This cover closes a toy gearbox and carries the rear ends of its shafts. Zero is the joint face, forward into the case positive; y and z are from the output axis.

| Pin, 2 mm | y, z | Pin ends at | Gear starts at |
|---|---|---|---|
| 1 | 12.0, 7.2 | +2.5 | +8.2 |
| 2 | 2.5, 15.3 | −0.2 | +5.5 |
| 3 | −9.1, 10.6 | −2.9 | +0.2 |

The gears need 0.2 mm of end play. The output gear is 22.7 across, from +1.0 to +5.2, and backs off 0.6 mm, to +0.4, when its clutch slips. Its shaft has a 5 mm journal, a 9.6 mm collar with its rear face at −6.8, and a 9.6 mm spring ahead of that.

The case has rooms 24 mm across on the output axis and 20.8 on each pin, with 1.6 mm walls. Its 2.2 mm screws are at (13.4, −5.7), (−14.5, −1.3) and (−7.4, 22.9). Ribs in the toy locate a 14.6 mm round end at −8.9.

A cat's pull on the tail puts 52 N across the journal and up to 70 N on the collar.

One moulding does the work of plate, bearing and pin supports, so it is PA6, which also serves as the greased bearing. The plate is 1.6 mm thick and follows the case's four round rooms.

On the output axis a hollow nose runs back to −8.9, with 0.9 mm of air round the spring. Its end is the bearing: bore 5.2, 2 mm long, of which a chamfer at the mouth leaves 1.7 mm to bear. The cat's pull makes 52 / (5 × 1.7) = 6.1 MPa there, and the collar presses on the end face with less than 2 MPa.

Pins 1 and 2 end far behind their gears. Bosses reach forward to +8.0 and +5.3 to hold them and set the end play; pin 3 has its bore flush with the joint. The bosses are 4.4 mm across at the tip, because the axis of pin 1 stands only 2.65 mm outside the output gear's teeth. That leaves about 0.4 mm.

The bores are blind, so the pins cannot work out. The long boss is cored from behind to keep its wall even.

The model, in CadQuery:

```python
"""Gear cover.

Its z points forward, with the joint face at z = 16.2 (SPLIT_X); its x and y are the brief's y and z.
"""

import math
import cadquery as cq

DRAFT = 0.6
SLOPE = math.tan(math.radians(DRAFT))
INNER_WALL = 1.6
RIB = 1.2
SEAT_PLAY = 0.1
CLEAR_D = 2.4
BOSS_D = 4.8
LEAD_IN = 0.3
MODULE = 0.5
MOTOR_TEETH, PINION_TEETH, WHEEL_TEETH, OUTPUT_TEETH = 10, 12, 38, 44
WHEEL_T = 2.2
WHEEL_GAP = 0.5
END_PLAY = 0.2
SHORT_PINION = 2.9
LONG_PINION = 5.5
PIN_D = 2
PIN_L = 14
PIN_SEAT = 3
THRUST_D = 4.4
THRUST_H = 0.4
MOTOR_Z = 7.6
PIN_CIRCLE = MODULE * (PINION_TEETH + OUTPUT_TEETH) / 2
SECOND_PIN_CIRCLE = PIN_CIRCLE + 3 * MODULE  # the second pinion's tips pass 0.5 outside those of the output gear
STAGE_REACH = MODULE * (PINION_TEETH + WHEEL_TEETH) / 2
PIN_STEP = math.acos((PIN_CIRCLE**2 + SECOND_PIN_CIRCLE**2 - STAGE_REACH**2) / (2 * PIN_CIRCLE * SECOND_PIN_CIRCLE))
MOTOR_REACH = MODULE * (MOTOR_TEETH + WHEEL_TEETH) / 2
FIRST_PIN_ANGLE = math.asin((PIN_CIRCLE**2 + MOTOR_Z**2 - MOTOR_REACH**2) / (2 * PIN_CIRCLE * MOTOR_Z))
PIN_ANGLES = [FIRST_PIN_ANGLE + k * PIN_STEP for k in range(3)]
PINS = [(r * math.cos(a), r * math.sin(a)) for r, a in zip((PIN_CIRCLE, SECOND_PIN_CIRCLE, PIN_CIRCLE), PIN_ANGLES)]  # (y, z), first stage first
SPLIT_X = 16.2  # between gear case and cover
PINION_LS = (SHORT_PINION, SHORT_PINION, LONG_PINION)
WHEEL_XS = [SPLIT_X + END_PLAY + LONG_PINION + k * (WHEEL_T + WHEEL_GAP) for k in (2, 1, 0)]  # rear faces
FLOOR_XS = [x + WHEEL_T + END_PLAY + THRUST_H for x in WHEEL_XS]
JOURNAL_D = 5
BORE_PLAY = 0.2
WHEEL_ROOM_D = 20.8
OUTPUT_ROOM_D = 24
COVER_NOSE_X, COVER_NOSE_D, BEARING_L = 7.3, 14.6, 2
CASE_SCREWS = [(13.4, -5.7), (-14.5, -1.3), (-7.4, 22.9)]


def upright(x, y, root, tip):
    return cq.Workplane(cq.Plane((x, y, root), (1, 0, 0), (0, 0, tip - root)))


def post(x, y, root, tip, d):
    """A round post or core pin along z, d across at its tip and drafted toward its root."""
    height = abs(tip - root)
    return upright(x, y, root, tip).circle(d / 2 + height * SLOPE).extrude(height, taper=DRAFT)


def bore(x, y, mouth, floor, d, lead_in=LEAD_IN):
    """The core of a hole along z with a chamfered mouth."""
    chamfer = cq.Solid.makeCone(
        d / 2 + lead_in, d / 2, lead_in, cq.Vector(x, y, mouth), cq.Vector(0, 0, floor - mouth)
    )
    return upright(x, y, mouth, floor).circle(d / 2).extrude(abs(floor - mouth)).union(cq.Workplane(obj=chamfer))


LOBES = [((0, 0), OUTPUT_ROOM_D), *zip(PINS, [WHEEL_ROOM_D] * 3)]  # centre and room for each wheel
PIN_END_XS = [x - THRUST_H + PIN_SEAT for x in FLOOR_XS]


def make_gear_cover():
    back = SPLIT_X - INNER_WALL
    cover = cq.Workplane("XY", origin=(0, 0, back))
    for centre, room in LOBES:
        cover = cover.moveTo(*centre).circle(room / 2 + INNER_WALL + 0.1).extrude(INNER_WALL)
    cover = (
        cover.pushPoints(CASE_SCREWS)
        .circle(BOSS_D / 2 + 0.1)
        .extrude(INNER_WALL)
        .pushPoints(CASE_SCREWS)
        .circle(CLEAR_D / 2)
        .cutBlind(INNER_WALL)
    )
    # the nose holds the clutch spring and the rear bearing
    cover = (
        cover.union(post(0, 0, back, COVER_NOSE_X, COVER_NOSE_D))
        .cut(post(0, 0, SPLIT_X, COVER_NOSE_X + BEARING_L, COVER_NOSE_D - 2 * INNER_WALL))
        .cut(bore(0, 0, COVER_NOSE_X + BEARING_L, COVER_NOSE_X, JOURNAL_D + BORE_PLAY))
    )
    for (y, z), wheel, pinion, end in zip(PINS, WHEEL_XS, PINION_LS, PIN_END_XS):
        face, floor = wheel - pinion - END_PLAY, end - PIN_L - END_PLAY / 2
        if face > SPLIT_X + END_PLAY:
            cover = cover.union(post(y, z, SPLIT_X, face, THRUST_D))
        else:
            cover = cover.union(post(y, z, back, floor - RIB, THRUST_D))
        cover = cover.cut(bore(y, z, face, floor, PIN_D + SEAT_PLAY))
        if floor - RIB > SPLIT_X:
            cover = cover.cut(post(y, z, back, floor - RIB, PIN_D))
    return cover


result = make_gear_cover()
```
